- Inner half of the gearbox at the end of a robot's floor roller; it also carries the motor.
- Datum: roller axis, 19 mm above the floor; x forward, y up, z = 0 on the hanging frame's end face. The gearbox cover meets the plate at z = 2.
- Frame: centring bore 16.1 mm, through its 2 mm end wall; screws at (±24.6, -11).
- Output gear: nylon hub 12 mm across, from z = -1.5 to 8, at 1,060 rpm; 19 N tooth force at a jam. Its teeth lie beyond the hub, to z = 12.2, and a 4 mm stub past them runs in the cover.
- Steel gear pins, 2 mm: (1.8, 20.6), gear from z = 8; (-12, 28.6), gear from z = 4.2.
- Motor face at z = 0, axis (-26.5, 28.6): boss 10 mm, M2.5 screws 8 above and below.
- Cover screws: (-17, 46), (16.5, 32).
- Door sills arrive from the front, up to 6 mm below the axis, and must lift the frame. A slot ahead, z = -1 to 3, is free to x = 44.5.
- Dust, grease; 100,000 a year.

The output hub turns at 1,060 rpm directly in this plate, so the plate is its bearing. I choose acetal, which runs well against nylon and saves a bush. A boss on both sides makes the bore 9.3 mm long. The teeth lie beyond the bore, but the cover holds the gear's other end, so the plate takes only part of the 19 N. At a jam the mean pressure stays below 19 / (12 × 9.3) = 0.17 MPa. The same boss enters the frame's bore by 1.5 mm and centres the gearbox.

The plate is 2 mm thick and injection moulded round both gear pins, so their spacing comes from the mould. Each pin has a thrust boss that ends 0.2 below its gear. Round holes centre the motor and pass its screws.

A flat foot carries the two frame screws. Ahead of it the plate runs out into a runner that rises at 32 degrees to x = 42, 5.5 below the axis. A sill's edge slides under it and lifts the frame. As part of the plate it is 2 mm thick and runs in the middle of the 4 mm slot.

The model, in CadQuery:

```python
"""Roller gear plate. Here z = 0 is the face toward the cover, which is z = 2 in the brief; x and y are the brief's."""

import math
import cadquery as cq

WALL = 2
DRAFT, CUP_DRAFT = 0.6, 1.2
SLOPE = math.tan(math.radians(DRAFT))
RUN = 0.2  # on the diameter of a moulded bearing
LEAD_IN = 0.3
SMALL = dict(d=2.2, head=4.2, high=1.8, pilot=1.7, hole=2.5, boss=4.6)
PINION_1, WHEEL_1 = (0.5, 12, 0.3), (0.5, 46, -0.3)
PINION_2 = (0.6, 12, 0.3)
IDLER, ROLLER_GEAR = (0.6, 41, -0.3), (0.6, 28, 0.3)
GEAR_PIN, THRUST_R, END_PLAY = 2, 2.2, 0.2
PIN_FOOT = -1.2
FIRST_Z = 2.2
SECOND_Z = 6
ROLLER_MOTOR = dict(d=27.7, long=37.8, boss=10, high=2, shaft=2.3, out=12, pitch=16, thread=2.5, tabs=5)  # size 385


def polar(r, angle, about=(0, 0)):
    return about[0] + r * math.cos(math.radians(angle)), about[1] + r * math.sin(math.radians(angle))


def apart(a, b):
    """Centre distance of two gears."""
    return a[0] * (a[1] + b[1]) / 2


ROLLER_Y = 10
ROLLER_Z = 19
TUNNEL_R = 22.5
TUNNEL_FOOT = 5
GUARD_RAMP = ((35, 3), (38.2, 6.2))
RUNNER_TIP = (52, 13.5)
RUNNER_TOP = 14.5
IDLER_WAY, CLUSTER_WAY, MOTOR_WAY = 85, 150, 180
IDLER_AT = polar(apart(ROLLER_GEAR, IDLER), IDLER_WAY)
CLUSTER_AT = polar(apart(IDLER, PINION_2), CLUSTER_WAY, IDLER_AT)
ROLLER_MOTOR_AT = polar(apart(PINION_1, WHEEL_1), MOTOR_WAY, CLUSTER_AT)
ROLLER_BOX_FEET, ROLLER_BOX_LUGS = [(-24.6, -11), (24.6, -11)], [(-17, 46), (16.5, 32)]
SOCKET_R, SOCKET_BOSS_R, SOCKET_IN = 6, 8, 3.5


def hull(*rounds):
    """The outline of a band round circles ((x, y), r), given counter-clockwise."""
    ways = [
        math.degrees(math.atan2(q[1] - p[1], q[0] - p[0]) - math.acos((r - s) / math.dist(p, q)))
        for (p, r), (q, s) in zip(rounds, rounds[1:] + rounds[:1])
    ]
    plan = cq.Workplane("XY")
    for k, (p, r) in enumerate(rounds):
        start, sweep = ways[k - 1], (ways[k] - ways[k - 1]) % 360
        plan = plan.lineTo(*polar(r, start, p)) if k else plan.moveTo(*polar(r, start, p))
        plan = plan.threePointArc(polar(r, start + sweep / 2, p), polar(r, ways[k], p))
    return plan.close()


def bore(d, mouth, end, taper=0.0):
    """The room of a hole with a lead-in."""
    way = math.copysign(1, end - mouth)
    return (
        cq.Workplane("XZ")
        .polyline([
            (0, mouth),
            (d / 2 + LEAD_IN, mouth),
            (d / 2, mouth + way * LEAD_IN),
            (d / 2 - taper * abs(end - mouth), end),
            (0, end),
        ])
        .close()
        .revolve(360, (0, 0, 0), (0, 1, 0))
    )


def motor_screws(motor, at, way):
    return [polar(motor["pitch"] / 2, way + a, at) for a in (90, -90)]


def ears(rounds, lugs, screw=SMALL):
    """An ear for each screw, pointing away from the gearbox's middle."""
    ear = screw["boss"] / 2 + 1.5
    middle = [sum(v) / len(rounds) for v in zip(*[at for at, r in rounds])]
    ways = [math.degrees(math.atan2(middle[1] - at[1], middle[0] - at[0])) for at in lugs]
    return [hull((at, ear), (polar(9, way, at), ear + 1.5)) for at, way in zip(lugs, ways)]


ROLLER_PINS = [CLUSTER_AT, IDLER_AT]
ROLLER_ROUNDS = [((0, 0), 12.2), (IDLER_AT, 15.3), (CLUSTER_AT, 14.6), (ROLLER_MOTOR_AT, 14.5)]


def roller_box_foot():
    r = 2.5
    x = ROLLER_BOX_FEET[1][0] + 3 - r
    y0, y1 = TUNNEL_FOOT - ROLLER_Z + 0.2 + r, -3 - r
    return hull(((-x, y0), r), ((x, y0), r), ((x, y1), r), ((-x, y1), r))


def runner_profile():
    """The runner from the side, in the robot's y (forward, from 10 behind the roller axis) and z (up from the floor). Its back end merges with the foot."""
    toe, back, low = GUARD_RAMP[0], ROLLER_Y + TUNNEL_R + 0.7, TUNNEL_FOOT + 0.2
    front = toe[0] + (low - toe[1]) * (RUNNER_TIP[0] - toe[0]) / (RUNNER_TIP[1] - toe[1])
    return [(back, low), (front, low), RUNNER_TIP, (RUNNER_TIP[0], RUNNER_TOP), (back, RUNNER_TOP)]


def make_gear_pin():
    return cq.Workplane("XY").circle(GEAR_PIN / 2).extrude(14).faces("|Z").edges().chamfer(GEAR_PIN / 10)


# The flat half of a gearbox, z = 0 inside
runner = cq.Workplane("XY", origin=(-ROLLER_Y, -ROLLER_Z, 0)).polyline(runner_profile()).close()
plate = hull(*ROLLER_ROUNDS).extrude(-WALL, taper=CUP_DRAFT)
for plan in [*ears(ROLLER_ROUNDS, ROLLER_BOX_LUGS), roller_box_foot(), runner]:
    plate = plate.union(plan.extrude(-WALL, taper=CUP_DRAFT))

# A thrust boss for each pin
for at, high in zip(ROLLER_PINS, (FIRST_Z - END_PLAY, SECOND_Z - END_PLAY)):
    plate = plate.union(cq.Workplane("XY").center(*at).circle(THRUST_R + 0.1).extrude(high, taper=CUP_DRAFT))

# The motor's centring hole and screws
plate = plate.cut(bore(ROLLER_MOTOR["boss"] + 0.1, -WALL, 0).translate((*ROLLER_MOTOR_AT, 0)))
plate = plate.cut(
    cq.Workplane("XY")
    .pushPoints(motor_screws(ROLLER_MOTOR, ROLLER_MOTOR_AT, MOTOR_WAY))
    .circle(ROLLER_MOTOR["thread"] / 2 + 0.15)
    .extrude(-WALL)
)

# The roller's socket
plate = plate.union(cq.Workplane("XY", origin=(0, 0, -WALL)).circle(SOCKET_BOSS_R).extrude(WALL - SOCKET_IN))
plate = plate.union(cq.Workplane("XY").circle(SOCKET_BOSS_R).extrude(SECOND_Z - END_PLAY, taper=DRAFT))
plate = plate.cut(bore(2 * SOCKET_R + RUN, SECOND_Z - END_PLAY, -SOCKET_IN, taper=SLOPE))

# Screw bosses and their pilot holes
for at in ROLLER_BOX_LUGS:
    boss = (
        cq.Workplane("XY", origin=(*at, -WALL))
        .circle(SMALL["boss"] / 2 + SLOPE * (5.5 - WALL))
        .extrude(WALL - 5.5, taper=DRAFT)
    )
    plate = plate.union(boss).cut(bore(SMALL["pilot"], 0, -5.5, taper=SLOPE).translate((*at, 0)))

plate = plate.cut(cq.Workplane("XY").pushPoints(ROLLER_BOX_FEET).circle(SMALL["hole"] / 2).extrude(-WALL))

# The steel pins round which a plate is moulded
for at in ROLLER_PINS:
    plate = plate.cut(make_gear_pin().translate((*at, PIN_FOOT)))

result = plate
```
